Head and body of a toy duck meet at the neck, each with a flange 31 mm across on a 26 mm neck. A two-piece ring must clamp them together and carry three play buttons; this is its front piece. Measured from the neck's axis and the ring's mid-height, the flanges' outer faces are 12.2 mm apart at the rim and slope 5° outwards. Body and head leave 16.3 mm of height at the neck. The rear piece meets this one on the plane through the axis, and its two 2.6 mm screws enter 24.5 mm to either side, 6 mm deep. Round each screw the rear piece has a tube, 7.8 mm across with a 5.4 mm bore, that reaches 1 mm ahead of that plane. The buttons are 7 mm across, 10 mm apart, with 8.4 mm flanges behind. Their circuit board has its front face 17.6 mm ahead of the axis and screw holes 34.6 mm apart. A child may pull the head with 90 N. Make 150,000 a year.

The flanges slope, so the ring can wedge them: its upper and lower lips are cones of the same 5°, and closing the two pieces draws head and body together without screws of their own. The neck hole is 26.4 mm, so the lips reach in over nearly the whole flange.

Buttons, board and screws all lie fore and aft, so the piece is moulded in ABS and drawn forwards. Its wall is 1.6 mm. A flat-faced panel, about 33 by 12 mm, stands out in front with three 7.3 mm holes, too small for the button flanges to pass.

Two 5 mm posts carry the board. The bosses for the closing screws have long cored holes, 1.8 mm at the floor; the draft opens them to 2.1 mm at the mouth, where the 2.6 mm thread has to bite.

CAD program (OpenSCAD, mm):

```openscad
// Collar front. It faces -y; the neck's axis stands at x = 0, y = 10, and the ring's mid-height is z = 107.15.

$fn = 96;

DRAFT = 0.6;
SEAM = 0.1; // each half stops this far short of the middle
LONG_SCREW = 8;
PILOT_D = 2;
BOSS_D = 5.2;
TIP_ROOM = 0.5; // under a screw's point
LEAD_IN = 0.5; // on the tips of the bosses, which enter the rear piece's tubes
NECK_Y = 10;
NECK_R = 13;
COLLAR_R = 31.5;
COLLAR_LOW = 99.2;
COLLAR_HIGH = 115.1;
COLLAR_WALL = 1.6;
COLLAR_CONE = 1.1;
COLLAR_CONE_R = 25.5;
COLLAR_Z = (COLLAR_LOW + COLLAR_HIGH) / 2;
COLLAR_SCREW_X = 24.5;
PANEL_Y = -22;
PANEL_W = 33;
PANEL_H = 12.6;
PANEL_ROOT = -10;
PANEL_DRAFT = 1;
PANEL_FILLET = 1.2;
COLLAR_PILOT_D = 1.8; // floor of the long core, which widens to 2.1 where the thread grips
BUTTON_D = 7;
BUTTON_XS = [-10, 0, 10];
KEYS_Y = -7.6;
KEYS_SCREW_X = 17.3;
BOARD_T = 1.6;

// A round post or cored hole at mid-height, d across at its tip and wider toward its root.
module pin_y(x, root, tip, d, draft = DRAFT) {
    run = abs(tip - root);
    translate([x, root, COLLAR_Z])
        rotate([tip < root ? 90 : -90, 0, 0])
            cylinder(h = run, r1 = d / 2 + run * tan(draft), r2 = d / 2);
}

// A post with a lead-in at its tip.
module pointed(x, root, tip, d, draft = DRAFT, edge = LEAD_IN) {
    run = abs(tip - root);
    neck = run - edge;
    translate([x, root, COLLAR_Z])
        rotate([tip < root ? 90 : -90, 0, 0])
            rotate_extrude()
                polygon([
                    [0, 0],
                    [d / 2 + neck * tan(draft), 0],
                    [d / 2, neck],
                    [d / 2 - edge, run],
                    [0, run]
                ]);
}

module collar_body(inset = 0) {
    low = COLLAR_LOW + inset;
    high = COLLAR_HIGH - inset;
    r = COLLAR_CONE_R - inset * 0.2;

    // the rim's arc, through the ends of both cones and the widest point
    half = (high - low) / 2 - COLLAR_CONE;
    bulge = COLLAR_R - inset - r;
    arc_r = (half * half + bulge * bulge) / (2 * bulge);
    arc_x = COLLAR_R - inset - arc_r;
    sweep = atan2(half, r - arc_x);
    steps = 64;

    translate([0, NECK_Y, 0])
        rotate_extrude($fn = 192)
            polygon(concat(
                [[0, low - COLLAR_CONE]],
                [for (i = [0:steps])
                    let (a = sweep * (2 * i / steps - 1))
                    [arc_x + arc_r * cos(a), COLLAR_Z + arc_r * sin(a)]],
                [[0, high + COLLAR_CONE]]
            ));
}

// A slot-shaped block, narrowing toward the front, with an optional fillet around its front face.
module panel_body(inset = 0, fillet = 0) {
    end = (PANEL_W - PANEL_H) / 2;
    r = PANEL_H / 2 - inset;
    run = PANEL_ROOT - PANEL_Y - inset;
    arc_y = run - fillet;
    arc_x = r - arc_y * tan(PANEL_DRAFT) - fillet / cos(PANEL_DRAFT);
    steps = 24;
    front = fillet > 0
        ? [for (i = [0:steps])
            let (a = PANEL_DRAFT + (90 - PANEL_DRAFT) * i / steps)
            [arc_x + fillet * cos(a), arc_y + fillet * sin(a)]]
        : [[arc_x, run]];

    translate([0, PANEL_ROOT, COLLAR_Z])
        rotate([90, 0, 0])
            hull()
                for (x = [-end, end])
                    translate([x, 0, 0])
                        rotate_extrude()
                            polygon(concat([[0, 0], [r, 0]], front, [[0, run]]));
}

bosses = [-COLLAR_SCREW_X, COLLAR_SCREW_X];
posts = [-KEYS_SCREW_X, KEYS_SCREW_X];

module shell() {
    difference() {
        union() {
            panel_body(fillet = PANEL_FILLET);
            intersection() {
                collar_body();
                translate([-40, -40, 90])
                    cube([80, 40 + NECK_Y - SEAM, 30]);
            }
        }
        collar_body(COLLAR_WALL);
        panel_body(COLLAR_WALL);
        translate([0, NECK_Y, 90])
            cylinder(h = 30, r = NECK_R + 0.2, $fn = 192);
    }
}

difference() {
    union() {
        shell();
        intersection() {
            union() {
                for (x = bosses)
                    pointed(x, -20, NECK_Y - SEAM, BOSS_D);
                for (x = posts)
                    pin_y(x, -20, KEYS_Y, BOSS_D - 0.2);
            }
            collar_body(COLLAR_WALL / 2);
        }
    }
    for (x = bosses)
        pin_y(x, NECK_Y + 1, NECK_Y - 14, COLLAR_PILOT_D);
    for (x = posts)
        pin_y(x, KEYS_Y + 1, KEYS_Y + BOARD_T - LONG_SCREW - TIP_ROOM, PILOT_D);
    for (x = BUTTON_XS)
        pin_y(x, PANEL_Y - 1, PANEL_Y + 3, BUTTON_D + 0.3, 0);
}
```
